Our 28.5 kg power station rolls on two wheels, each in a pocket at a back corner of its plastic case. This part holds one wheel in its pocket. Take the middle of the axle as datum: X along the axle, Y toward the case's grip end, Z toward the pocket's roof.

The wheel is 76 mm across and 24 wide. With its bearings and spacers it fills 27.5 mm along an 8 mm axle. The roof is at Z 46 and has four M5 threaded inserts, at X ±25 and Y 6 and 30. Up there the pocket is 67 mm wide, and its end wall stands at Y 40.7.

Coming off a kerb, one wheel may take the whole weight, 28.5 × 9.81 = 280 N. With the case upright this acts along Y, across the way to the roof; wheeling tilts it by up to 28°. Side knocks happen too. Expect wet, grit and −10 to 40 °C. Volume: 2,400 a year.

Two cheeks under a screwed plate carry the axle on both sides of the wheel. The piece is moulded in glass-filled nylon, which is stiff, doesn't rust, and lets plate, cheeks and gussets come out as one.

The cheeks stand 28 mm apart at the axle, which leaves the wheel's 27.5 mm stack half a millimetre of play. They are 4 mm thick there. Because the load acts across them, they widen from about 18 mm below the axle to 48 mm at the plate. Each takes 140 N on a lever of 42 mm: 140 × 42 / (4.7 × 47² / 6) = 3.4 MPa.

Side knocks bend the cheeks the thin way, so a gusset about 23 mm deep braces each one from outside, between the screws.

The plate is 64 × 51 × 4 mm and clears the tyre by 4 mm. A groove behind each cheek keeps the wall even. Both 8.1 mm axle holes are drilled in one pass, so they line up.

CAD program (CadQuery, mm):

```python
"""Wheel fork."""

from math import radians, tan
import cadquery as cq

STAND = 409
SIDES = (-1, 1)
CLEAR = {3: 3.4, 4: 4.5, 5: 5.5, 6: 6.4}
BASE_DEPTH = 250
DRAFT = 1.5
ROOT_R = 1
FINE_R = 0.5
RIB_H = 7
WHEEL_D = 76
WHEEL_Y = WHEEL_D / 2 - STAND
WHEEL_Z = WHEEL_D / 2 - BASE_DEPTH - RIB_H
POCKET_W, POCKET_Y, POCKET_Z = 72, -328, -173
BEARING_BORE = 8
BEARING_W = 7
SPACER_L = 4.5
CHEEK_T = 4
CHEEK_IN = BEARING_W + 1.5 * SPACER_L + 0.25
FORK_FRONT, FORK_BACK = POCKET_Y - WHEEL_Y - 4, -10
FORK_SCREWS = [(s * 25, y) for s in SIDES for y in (6, 30)]


def lean(depth, angle=DRAFT):
    """How far a drafted wall falls back over that depth."""
    return abs(depth) * tan(radians(angle))


def mirrored(half):
    """The corners of one half, followed by those of the other."""
    return [*half, *((-u, v) for u, v in half[::-1])]


def slab(width, length, radius, z0, depth, taper, at):
    """A round-cornered block that runs down from z0 and narrows by the taper on its way."""
    plane = cq.Plane(origin=(*at, z0), xDir=(1, 0, 0), normal=(0, 0, -1))
    sketch = cq.Sketch().rect(width, length).vertices().fillet(radius)
    return cq.Workplane(plane).placeSketch(sketch).extrude(depth, taper=taper)


def fork_moulding():
    """About the axle, which lies along X; its plate is screwed to the roof of the pocket."""
    top, front, back = POCKET_Z - WHEEL_Z, FORK_FRONT, FORK_BACK
    middle = (front + back) / 2 - 1

    cheek = (
        cq.Workplane("YZ")
        .polyline([(back, top - 1), (back + lean(top), -11), (9, -11), (front - 0.5, top - 1)])
        .close()
        .extrude(CHEEK_T, both=True)
        .edges("|X")
        .edges("<Z")
        .fillet(8)
    )
    section = (
        cq.Workplane("XZ")
        .polyline(mirrored([(CHEEK_T / 2 - lean(12, 0.5), -12), (CHEEK_T / 2 + lean(top, 0.5), top)]))
        .close()
        .extrude(POCKET_W, both=True)
    )
    cheek = cheek.intersect(section).translate((CHEEK_IN + CHEEK_T / 2, 0, 0))

    gusset_at = (0, (FORK_SCREWS[0][1] + FORK_SCREWS[1][1]) / 2, top - 2)
    gusset = (
        cq.Workplane("XZ", origin=gusset_at)
        .polyline([(CHEEK_IN + 2, 0), (POCKET_W / 2 - 6, 0), (CHEEK_IN + 2, -30)])
        .close()
        .extrude(2.4, both=True)
    )
    thinning = (
        cq.Workplane("YZ", origin=gusset_at)
        .polyline(mirrored([(2.4 / 2, 0), (1.8 / 2, -31)]))
        .close()
        .extrude(POCKET_W / 2, both=True)
    )
    side = cheek.union(gusset.intersect(thinning))

    plate = slab(POCKET_W - 8, front - back + 2, 4, top, CHEEK_T, DRAFT, (0, middle))
    fork = side.union(side.mirror("YZ")).union(plate)

    # the roots of the cheeks and gussets, inside the outline of the plate
    root_z = top - CHEEK_T
    roots = cq.selectors.BoxSelector(
        (-POCKET_W / 2 + 6, back - 1, root_z - 0.1),
        (POCKET_W / 2 - 6, front - 1, root_z + 0.1),
        boundingbox=True,
    )
    fork = fork.edges(roots).fillet(ROOT_R)

    # a groove behind each cheek keeps the wall even
    for s in SIDES:
        groove = slab(3, front - back - 6, 1.4, top, 2, 10, (s * (CHEEK_IN + CHEEK_T / 2), middle))
        fork = fork.cut(groove.faces("<Z").edges().fillet(FINE_R))

    return (
        fork.copyWorkplane(cq.Workplane("XY", origin=(0, 0, top)))
        .pushPoints(FORK_SCREWS)
        .hole(CLEAR[5], CHEEK_T)
    )


axle_bore = cq.Workplane("YZ").circle((BEARING_BORE + 0.1) / 2).extrude(POCKET_W / 2, both=True)

result = fork_moulding().cut(axle_bore)
```
